Parts slide down a flat steel tube, 13 x 9 mm outside, on their way to a pusher. This piece holds the tube at its height above a base plate. Datum: the plate's surface (z) and the tube's centreline (x); y runs uphill from the nest.

- The tube's underside is at z = 39, parallel to the plate. Its straight run is free from y = 15 to 75.
- M5 screws come up through the plate at y = 33 and 54.
- A stopping finger, 4.5 mm thick, crosses along x at y = 36.65, z = 43.5, and can push sideways with 39 N.
- A flat strap across the tube at y = 53 grips it with M3 screws at x = ±10.

Keep within 16 mm of the centreline, since the finger's thicker rear end comes that close. The air carries a little oil. Forty a year.

This is a small pedestal with a slot along its top. I mill it from 6061, which is quick to cut and stiff enough: 39 N at 43.5 mm is 1.7 N·m on a base 28 mm wide.

The slot's floor is at 39 mm and its width is 13.2, so the tube drops in with 0.1 mm a side. The walls are 7.4 mm thick, enough for M3 threads 9 mm deep at x = ±10. They end at 47.4 mm, 0.6 below the tube's top at 48, so the strap presses on the tube and not on the block.

In length it runs from y = 25 to 62. That takes in both M5 threads, tapped 12 mm deep from below, and supports the tube on both sides of the finger. A 5 mm cross hole gives the finger 0.25 mm all round. The block is tumbled and anodised.

CAD program (build123d, mm):

```python
"""Inlet block."""

from collections import namedtuple
from functools import cache
from math import radians, tan
from build123d import *

UP = (0, 0, 1)
DOWN = (0, 0, -1)
LEFT = (-1, 0, 0)
CUT = Mode.SUBTRACT
PITCH = {3: 0.5, 4: 0.7, 5: 0.8, 6: 1, 8: 1.25, 10: 1.5, 12: 1.75, 16: 2}
DRILL_POINT = 118


def grid(xs, ys):
    return [(x, y) for x in xs for y in ys]


def pair(half, middle=0):
    return (middle - half, middle + half)


def shifted(points, *origins):
    return [(x + dx, y + dy) for dx, dy in origins for x, y in points]


def level(z, points):
    return [(x, y, z) for x, y in points]


PART_D = 10
PART_H = 6
WAY_W = PART_D + 1
WAY_H = PART_H + 1
WAY_WALL = 1
PUSH_Z = 46
RUN_PLAY = 0.1
CHANNEL_H = 14
GUIDE_FLOOR, GUIDE_TOP = pair(CHANNEL_H / 2, PUSH_Z)
WAY_Z = GUIDE_FLOOR + WAY_WALL + WAY_H / 2
FINGER_D = 2.5
FINGER_NECK = (4.5, 11)
FINGER_Y = 3.5 * PART_D + 0.4 + FINGER_D / 2  # the finger's chisel edge enters between the fourth and fifth parts queued up from the nest (y = 0): its straight side passes 0.4 above the fourth, and its bevel eases the fifth back by 1.4
INLET_PINCH = 0.6
INLET_BLOCK_W, INLET_BLOCK_YS, INLET_BLOCK_H = 28, (25, 62), GUIDE_FLOOR + WAY_H + 2 * WAY_WALL - INLET_PINCH
INLET_SCREWS, STRAP_Y, STRAP_SCREWS = grid([0], (33, 54)), 53, grid(pair(10), [0])
Holes = namedtuple("Holes", "kind d at depth way blind head sunk cone", defaults=(DOWN, False, 0, 0, 0))


def tapped(size, at, depth, way=DOWN, blind=False):
    return Holes("tap", size, at, depth, way, blind)


def drilled(d, at, depth, way=DOWN):
    return Holes("drill", d, at, depth, way)


def pilot(holes):
    """Diameter and full depth of the drill that goes before a tap or a reamer."""
    if holes.kind == "tap":
        return round(holes.d - PITCH[holes.d] + 0.01, 1), holes.depth + 3 * PITCH[holes.d] * holes.blind
    if holes.kind == "ream":
        return round(holes.d - (0.2 if holes.d < 13 else 0.5), 1), holes.depth + 2 * holes.blind
    return holes.d, holes.depth


INLET_BLOCK_HOLES = {
    "plate": tapped(5, level(0, INLET_SCREWS), 12, UP, True),
    "strap": tapped(3, level(INLET_BLOCK_H, shifted(STRAP_SCREWS, (0, STRAP_Y))), 9, blind=True),
    "finger": drilled(FINGER_NECK[0] + 0.5, [(INLET_BLOCK_W / 2, FINGER_Y, WAY_Z)], INLET_BLOCK_W, LEFT),
}


def block(xs, ys, zs, mode=Mode.ADD):
    with Locations((min(xs), min(ys), min(zs))):
        Box(*(abs(b - a) for a, b in (xs, ys, zs)), align=Align.MIN, mode=mode)


def boss(d, length, at=(0, 0, 0), way=UP, mode=Mode.ADD, to=None):
    """A cylinder, or a cone that ends at the diameter 'to'."""
    with Locations(Plane(origin=at, z_dir=way)):
        if to is None:
            Cylinder(d / 2, length, align=(Align.CENTER, Align.CENTER, Align.MIN), mode=mode)
        else:
            Cone(d / 2, to / 2, length, align=(Align.CENTER, Align.CENTER, Align.MIN), mode=mode)


def drill(*groups):
    for holes in groups:
        core, reach = pilot(holes)
        for at in holes.at:
            boss(holes.d, holes.depth, at, holes.way, CUT)
            if holes.sunk:
                boss(holes.head, holes.sunk, at, holes.way, CUT)
            if holes.cone:
                boss(holes.cone, holes.cone / 2, at, holes.way, CUT, to=0)
            if holes.blind:
                boss(core, reach, at, holes.way, CUT)
                boss(core, core / 2 / tan(radians(DRILL_POINT / 2)), Vector(at) + Vector(holes.way) * reach, holes.way, CUT, to=0)


@cache
def make_inlet_block():
    with BuildPart() as piece:
        block(pair(INLET_BLOCK_W / 2), INLET_BLOCK_YS, (0, INLET_BLOCK_H))
        block(pair(WAY_W / 2 + WAY_WALL + RUN_PLAY), INLET_BLOCK_YS, (GUIDE_FLOOR, INLET_BLOCK_H), CUT)
        drill(*INLET_BLOCK_HOLES.values())
    return piece.part


result = make_inlet_block()
```
